Three lifting screws must turn in step, or the gear that they raise jams. Please design the gear that ties them together.

It turns about a cast-iron housing, 249.65 mm in diameter, that rises from a flange 316 mm across. The flange's top is the datum. A grease hole opens in the housing's side 10 mm above it. The screws stand on a radius of 210 mm at 60°, 180° and 300°. Each has a 30-tooth pinion, module 3, 20° pressure angle, with teeth from 1 to 22 mm above the flange. Overhead a collar comes down to 30 mm.

One screw is driven by the motor and passes about 180 N on at the teeth. The gear turns at 14 rpm for a few seconds, twice a load. Nobody can get at it without taking the machine apart. 60 needed yearly.

The pinions fix the teeth: centres of 210 mm at module 3 need 2 x 210/3 = 140 teeth together, so this gear has 110.

I make it a plain ring with no bearing of its own. It lies on the flange and turns on the housing with a 250 mm bore, 0.35 mm over the housing. At 14 rpm for seconds at a time, greased cast iron on cast iron will do, and a bearing of that size would cost far more than the ring. Spun-cast tube gives the blank with little to turn away; the teeth are then hobbed.

The ring is 20 mm high. It meshes over 19 mm with the pinions, covers the grease hole at half its height, and leaves 10 mm under the collar. About 36 mm of iron remains between bore and tooth roots, so 180 N does not distort it. The teeth stay soft.

The model, in build123d:

```python
"""Idler ring."""

from math import acos, atan2, cos, degrees, hypot, pi, radians, sin, tan
from build123d import *

LEAD_IN = 1
SHOULDER_R = 0.8
BACKLASH = 0.05
HOUSING_D = 250
LIFT_MODULE = 3
IDLER_TEETH = 110


def polar(r, angle):
    return r * cos(radians(angle)), r * sin(radians(angle))


def outline(points, plane=Plane.XY):
    """A closed sketch; a third number rounds that corner."""
    with BuildSketch(plane) as sketch:
        Polygon(*[p[:2] for p in points], align=None)
        for p in points:
            if len(p) == 3:
                fillet(sketch.vertices().sort_by_distance((p[0], p[1], 0))[0], p[2])
    return sketch.sketch


def turned(points, mode=Mode.ADD):
    """Revolves a half section of (radius, z) about z."""
    revolve(outline(points, Plane.XZ), Axis.Z, mode=mode)


def contour(z0, *steps, datum=0):
    """The line of a shaft or bore in steps of (diameter, up to z); small steps are ramps."""
    points = [(steps[0][0] / 2, z0 - datum)]
    for (d, z), (following, _) in zip(steps, steps[1:]):
        ramp = 1 if abs(d - following) <= 3 else 0
        points += [(d / 2, z - datum - ramp), (following / 2, z - datum + ramp)]
    return points + [(steps[-1][0] / 2, steps[-1][1] - datum)]


def lathed(outside, inside=0, lead=LEAD_IN):
    """A turned piece between two contours, or round a plain bore: square edges get a lead-in, square shoulders a radius."""
    if not isinstance(inside, list):
        inside = [(inside / 2, outside[0][1]), (inside / 2, outside[-1][1])]
    loop, points = outside + inside[::-1], []
    for before, p, after in zip(loop[-1:] + loop, loop, loop[1:] + loop[:1]):
        corner = Vector(*p[:2])
        back, on = Vector(*before[:2]) - corner, Vector(*after[:2]) - corner
        room = min(back.length, on.length)
        if len(p) == 3 or p[0] == 0 or abs(back.dot(on)) > 1e-6:
            points.append(p)
        elif on.cross(back).Z > 0:
            size = lead if room >= 4 * lead else lead / 2
            points += [tuple(corner + side.normalized() * size)[:2] for side in (back, on)]
        else:
            points.append((*p, SHOULDER_R))
    turned(points)


def gear_outline(module, teeth, turn=0, internal=False, hobbed=False):
    """20 degree involute teeth, one centred turn pitches from +x. For an internal gear it is the hole."""
    pitch_r = module * teeth / 2
    base_r = pitch_r * cos(radians(20))
    low, high, play = (1, 1.25, -BACKLASH) if internal else (1.25, 1, BACKLASH)

    def involute(r):
        angle = acos(min(base_r / r, 1))
        return r, (pi / 2 - play) / teeth + tan(radians(20)) - radians(20) - tan(angle) + angle

    def root(slope):  # traced by the hob's corner, of a quarter module's radius
        roll = module / tan(radians(slope))
        u, v = polar(module / 4, slope)
        return hypot(roll + u, pitch_r - module - v), pi / teeth - atan2(roll + u, pitch_r - module - v) + (roll - 0.18 * module) / pitch_r

    flank = [root(90), root(45), root(20)] if hobbed else [involute(pitch_r - low * module)]
    flank += [involute(pitch_r), involute(pitch_r + high * module)]
    flanks = [[polar(r, 360 * (k + turn) / teeth - side * degrees(half)) for r, half in flank[::side]] for k in range(teeth) for side in (1, -1)]
    edges = []
    for points, following in zip(flanks, flanks[1:] + flanks[:1]):
        edges += [Edge.make_three_point_arc(*points[k:k + 3]) for k in range(0, len(points) - 1, 2)]
        a, b = Vector(*points[-1]), Vector(*following[0])
        edges.append(Edge.make_three_point_arc(a, (a + b).normalized() * a.length, b) if hobbed else Edge.make_line(a, b))
    return Wire(edges)


def blank_d(module, count):
    """The rim just under the teeth."""
    return module * (count - 2.5) - 1


def teeth(module, count, z0, z1, turn=0):
    crown = Face(gear_outline(module, count, turn, hobbed=True), [Wire.make_circle(blank_d(module, count) / 2 - 2)])
    extrude(Pos(0, 0, z0) * crown, z1 - z0, dir=(0, 0, 1))


with BuildPart() as part:
    lathed(contour(0, (blank_d(LIFT_MODULE, IDLER_TEETH), 20)), HOUSING_D)
    teeth(LIFT_MODULE, IDLER_TEETH, 0, 20)

result = part.part
```
